A 0.6 kg spray pump has to ride on two 12 mm rods under a drone's tank, and needs something to sit on. Put the datum midway between the rods, which run along x at y = ±85 mm. Each rod carries two rubber-lined clips with M5 screws at x = ±34, y = ±98.5. The pump's feet take M4 screws at x = ±36, y = ±45. A radar altimeter, 50 mm in x and 60 mm in y, is stuck underneath at the centre and needs a flat face. At 3 g the pump weighs 18 N, centred at about y = -35 mm. Leaks and rinse water run over everything here. We build 100 drones a year with one each.

Nothing here needs more than a flat sheet, so I rout it from 2.5 mm phenolic laminate, 88 x 216 mm. That leaves about 7 mm outside the clip holes.

The pump sits off centre, so 12 of its 18 N go to the -y end. The feet stand 53.5 mm inside the clip screws, which makes 0.64 N m. I can therefore cut material away. Two windows of 40 x 48 mm reach from the feet out over the rods, and leave 48 mm of width. The stress there is about 13 MPa, far below what the laminate bears. The sides are waisted to 62 mm in the middle, still wider than the altimeter, and the windows start 44 mm from the centre, clear of its 30 mm. Inside corners are rounded to 10 mm, which suits the cutter and avoids notches. Holes are 5.5 mm for M5 and 4.5 mm for M4.

CAD program (build123d, mm):

```python
"""Pump plate."""

from build123d import *

CLEAR = {3: 3.4, 4: 4.5, 5: 5.5}  # ISO 273 clearance holes
PLATE = 2.5
ROD_Y = 85
CLIP_X = 34
CLIP_SCREW = 13.5
PUMP_PLATE_W, PUMP_PLATE_L, PUMP_PLATE_WAIST = 88, 216, (62, 56)
PUMP_FEET = (72, 90)
PUMP_WINDOW, PUMP_WINDOW_Y = (40, 48), 68
SIDES = (1, -1)
CLIP_HOLES = [Vector(s * CLIP_X, h * (ROD_Y + CLIP_SCREW)) for h in SIDES for s in SIDES]
PUMP_HOLES = [Vector(s * PUMP_FEET[0] / 2, h * PUMP_FEET[1] / 2) for h in SIDES for s in SIDES]

with BuildPart() as plate:
    with BuildSketch():
        RectangleRounded(PUMP_PLATE_W, PUMP_PLATE_L, 8)
        with GridLocations(PUMP_PLATE_W + 10, 0, 2, 1):
            RectangleRounded(PUMP_PLATE_W + 10 - PUMP_PLATE_WAIST[0], PUMP_PLATE_WAIST[1], 10, mode=Mode.SUBTRACT)
        with GridLocations(0, 2 * PUMP_WINDOW_Y, 1, 2):
            RectangleRounded(*PUMP_WINDOW, 10, mode=Mode.SUBTRACT)
        with Locations(*CLIP_HOLES):
            Circle(CLEAR[5] / 2, mode=Mode.SUBTRACT)
        with Locations(*PUMP_HOLES):
            Circle(CLEAR[4] / 2, mode=Mode.SUBTRACT)
    extrude(amount=PLATE)

result = plate.part
```
